A plate that rides on doner meat just below a round knife has to swing back by 7.5 degrees and no further. It hangs at each end from a side piece, which is the part wanted here. Measure y from the blade guard's face toward the meat, and z up from the blade's axis.
The guard carries two shoulder screws, 7 mm across and 3.5 mm long under the head: the pivot at (11, 20) and a stop at (11, -22). The swinging plate's end, 12 mm thick, meets the side piece along a line from (23.8, -52.4) to (26.6, -34.6), with its metal behind that line. If the feed runs on until its coupling slips, each side takes 170 N at z -70. On one of them a sensor's finger joins at y 8 to 12, z -45 to -34. Fat, scraps and washing are daily. Each machine has two, so 400 a year.

One flat piece can be both hinge and stop. A 7.2 mm hole turns on the pivot screw, and a curved slot of the same width, 42 mm below it, runs round the stop screw. The slot's arc is 7.3 degrees, and the 0.1 mm of play at each end makes up the rest of the swing. No separate stop has to be set.

The sheet is 3 mm thick under a 3.5 mm shoulder, so it stays free when the screws are tight. At the stop, 170 N x 90 / 42 = 364 N bears on 7 x 3 mm, which is 17 MPa.

The lower front edge follows the swinging plate's face, so the two can be welded without a step that collects scraps. The rear edge stays behind y 8, to take the finger. Stainless 304 suits the food and the washing, and the laser cuts hole, slot and outline together, which keeps their spacing true.

The part in OpenSCAD (millimetres):

```openscad
// Gauge cheek. Hangs the gauge on the guard's rim; the ends of its curved slot are the gauge's stops.

$fn = 96;

HEAD_TILT = 9;  // y runs along the spindle, from the guard toward the meat
BLADE_D = 140;
BLADE_T = 2;
BLADE_Y = 18;
GAUGE_PROUD = 1;  // at rest it stands ahead of the edge;
GAUGE_SWING = 7.5;  // over these degrees it gives way until it lies 11.5 behind it
GAUGE_END = [18, 36];
CHEEK_T = 3;
GAUGE_SCREWS = [[11, 20], [11, -22]];
SCREW_D = 7.2;

function unit(v) = v / norm(v);
function polar(r, a) = r * [cos(a), sin(a)];

function arc(centre, r, start, sweep) =
    let (steps = max(8, ceil($fn * abs(sweep) / 360)))
    [for (i = [0:steps]) centre + polar(r, start + sweep * i / steps)];

function rounded(before, p, after, r) =
    let (
        back = unit(before - p),
        on = unit(after - p),
        half = acos(back * on) / 2,
        reach = r / tan(half),
        centre = p + unit(back + on) * r / sin(half),
        from = p + back * reach - centre,
        to = p + on * reach - centre
    )
    arc(centre, r, atan2(from.y, from.x), atan2(cross(from, to), from * to));

// A closed outline through [u, v] or [u, v, corner radius].
module outline(points) {
    n = len(points);
    flat = [for (p = points) [p[0], p[1]]];
    polygon([
        for (i = [0:n - 1])
            each len(points[i]) > 2
                ? rounded(flat[(i + n - 1) % n], flat[i], flat[(i + 1) % n], points[i][2])
                : [flat[i]]
    ]);
}

module slot_arc(centre, r, start, sweep, d) {
    end = start + sweep;
    polygon(concat(
        arc(centre, r + d / 2, start, sweep),
        arc(centre + polar(r, end), d / 2, end, 180),
        arc(centre, r - d / 2, end, -sweep),
        arc(centre + polar(r, start), d / 2, start + 180, 180)
    ));
}

BLADE_EDGE = [BLADE_Y + BLADE_T, -BLADE_D / 2];

// The gauge is upright, under the edge's lowest point; the head is tilted.
function on_gauge(end) = BLADE_EDGE + [
    GAUGE_PROUD * cos(HEAD_TILT) + end * sin(HEAD_TILT),
    -GAUGE_PROUD * sin(HEAD_TILT) + end * cos(HEAD_TILT)
];

y = GAUGE_SCREWS[0][0];
z = GAUGE_SCREWS[0][1];
stop = GAUGE_SCREWS[1][1];
low = on_gauge(GAUGE_END[0]);
high = on_gauge(GAUGE_END[1]);

rotate([90, 0, 90])
    linear_extrude(CHEEK_T)
        difference() {
            outline([
                [y - 7, z + 7, 6],
                [y - 7, stop - 4, 6],
                [y - 3.5, stop - 9, 6],
                [y - 3.5, low[1] + 2, 3],
                low,
                high,
                [y + 7, z + 7, 6]
            ]);
            translate([y, z])
                circle(d = SCREW_D);
            slot_arc([y, z], z - stop, -90 + 0.1, GAUGE_SWING - 0.2, SCREW_D);
        }
```
